Two of these, 100 a year, close on a plastic disc 40 mm across and 25 mm high, each pushed by a gripper jaw with up to 39 N. With the jaws shut, measured from the disc's axis and the jaw's lower screw, the jaw's tab is 8 mm wide with its outer face at 8 mm and M3 threads at 0 and 7 mm up; the gripper's underside is 11.5 mm up; and the disc's top is 6.5 mm and the floor it stands on 31.5 mm down, between lips 28 mm apart. Each jaw opens 2 mm, and must then still fit between rails 28 mm from the axis that reach 11 mm above the floor's level; one finger of each pair also carries an M3 sensor head, 4.5 mm long, that looks at the disc.

A hollow of 20 mm radius centres the disc by itself, so the jaw face is bored to the disc's own size, with a 1 mm lead-in at the tip. The finger is 24 mm wide, which leaves 2 mm to each lip, and its tip stays 1 mm above the floor.

It is milled from 6061-T6; the side outline comes last, so the block stays square for clamping. A slot 8.1 mm wide fits over the jaw's tab and keeps the finger from twisting. Two M3 screws sit in counterbores.

The wall behind the disc is 5 mm thick and narrows to 2 mm at the tip, where the lead-in is cut. Opened, the finger reaches 27 mm from the axis and passes the rails by 1 mm. At the root, 39 N x 13 mm / 78 mm³ gives under 7 MPa. Both fingers have the M3 hole for the sensor, so one part serves both sides.

The model, in CadQuery:

```python
"""Finger. Drawn shut on a workpiece, whose axis is z; the jaw's lower screw is at z = -23.5."""

import cadquery as cq

CLEAR = {3: 3.4, 4: 4.5, 5: 5.5, 6: 6.6, 10: 11}
SINK_3 = 6
JAW_TAB = (5, 10)
JAW_W = 8
JAW_HOLES = (-16.5, -23.5)
JAW_OPEN = 2
FINGER_W, FINGER_TOP, FINGER_STEP, FINGER_TIP, FINGER_EYE, FINGER_LEAD = 24, -12.5, -29, -54, -40, 1
FINGER_SIDE = [(4, FINGER_TOP), (17, FINGER_TOP), (25, -31), (25, -45), (23, FINGER_TIP), (16, FINGER_TIP), (16, FINGER_STEP), (4, FINGER_STEP)]
PIECE_D = 40


def drill(y, heights, d):
    """Holes along y, from y outwards, at the given heights."""
    return (
        cq.Workplane("XZ", origin=(0, y, 0))
        .pushPoints([(0, z) for z in heights])
        .circle(d / 2)
        .extrude(-PIECE_D / 2)
    )


FINGER_SLOT, FINGER_SEAT, FINGER_HEAD = JAW_W + 0.1, JAW_TAB[1] - JAW_OPEN, 15

piece = (
    cq.Workplane("XZ")
    .polyline([
        (0, FINGER_TIP),
        (PIECE_D / 2 + FINGER_LEAD, FINGER_TIP),
        (PIECE_D / 2, FINGER_TIP + FINGER_LEAD),
        (PIECE_D / 2, FINGER_STEP),
        (0, FINGER_STEP),
    ])
    .close()
    .revolve(360, (0, 0, 0), (0, 1, 0))
)

slot = cq.Workplane("XY", origin=(0, 0, FINGER_STEP)).box(
    FINGER_SLOT, FINGER_SEAT, FINGER_TOP - FINGER_STEP, centered=(True, False, False)
)

finger = (
    cq.Workplane("YZ")
    .polyline(FINGER_SIDE)
    .close()
    .extrude(FINGER_W / 2, both=True)
    .cut(piece)
    .cut(slot)
    .cut(drill(FINGER_SEAT, JAW_HOLES, CLEAR[3]))
    .cut(drill(FINGER_HEAD, JAW_HOLES, SINK_3))
    .cut(drill(FINGER_HEAD, [FINGER_EYE], 3))
)

result = finger
```
